- Power button at the front of a laboratory detector, 1,500 a year. A finger pushes it, and it shows the green light of the rod behind it.
- Datum: centre of the opening, on the wall's outer face.
- Opening: 20.6 mm wide, 8.2 mm high, in a 2.5 mm wall.
- The clear push rod, 5 mm wide and 3 mm high, lies on the axis. Its front end must be visible. It travels 2.5 mm, from 2.6 mm to 0.1 mm in front of the wall, and carries the button, which is glued to it.
- The rod is in place first; the button then goes on from outside.
- From 2.9 mm behind the datum, a sloping pan lies overhead. At 10 mm right of the axis it is only 4 mm above it.
- The switch pushes back with 3 N. People also press near the ends.

Because it goes in from outside, the button has no collar: it is a plain block of 20 × 7.6 mm with 0.3 mm of play in the opening. Its top is 3.8 mm above the axis, which still passes under the pan.

It is 7 mm long. Fully out, it stands 2.6 mm proud, crosses the 2.5 mm wall and has 1.9 mm left behind it. Pressed in, its face is still level with the wall, so the opening stays filled.

The rod's hole runs right through, so the rod's end shows as the lamp. Its full length also steadies the button: 3 N pressed 9 mm off the axis gives 27 N·mm, or about 4 N at each end of the hole. Glue fills the gap round the rod, 0.15 mm a side at the back and 0.08 mm at the face. As the hole has no shoulder, the glue alone passes the push to the rod.

PC-ABS V0 is injection moulded. A solid block this thick would sink at the face, so two pockets 5.5 mm deep are cored from behind. They leave a 1.5 mm face and walls of 1.4 to 2.2 mm.

CAD program (CadQuery, mm):

```python
"""Button. The origin is the middle of its front face, which travels from 2.6 to 0.1 in front of the brief's datum; y runs inward."""

import cadquery as cq

DRAFT = 1
BUTTON_W = 20
BUTTON_H = 7.6
BUTTON_D = 7
ROD_W = 5
ROD_H = 3


def front(y):
    """Workplane in x and z; depths count toward the viewer."""
    return cq.Workplane("XZ", origin=(0, y, 0))


def rect(width, height, r):
    return cq.Sketch().rect(width, height).vertices().fillet(r)


button = (
    front(BUTTON_D)
    .placeSketch(rect(BUTTON_W, BUTTON_H, 0.8))
    .extrude(BUTTON_D, taper=0.6)
    .faces("<Y")
    .edges()
    .fillet(0.5)
)

for hand in (-1, 1):
    pocket = (
        front(BUTTON_D)
        .center(hand * (4 + 8.5) / 2, 0)
        .placeSketch(rect(8.5 - 4, BUTTON_H - 3, 0.5))
        .extrude(BUTTON_D - 1.5, taper=DRAFT)
    )
    button = button.cut(pocket)

rod_hole = front(BUTTON_D).rect(ROD_W + 0.3, ROD_H + 0.3).extrude(BUTTON_D, taper=0.6)
button = button.cut(rod_hole)

result = button
```
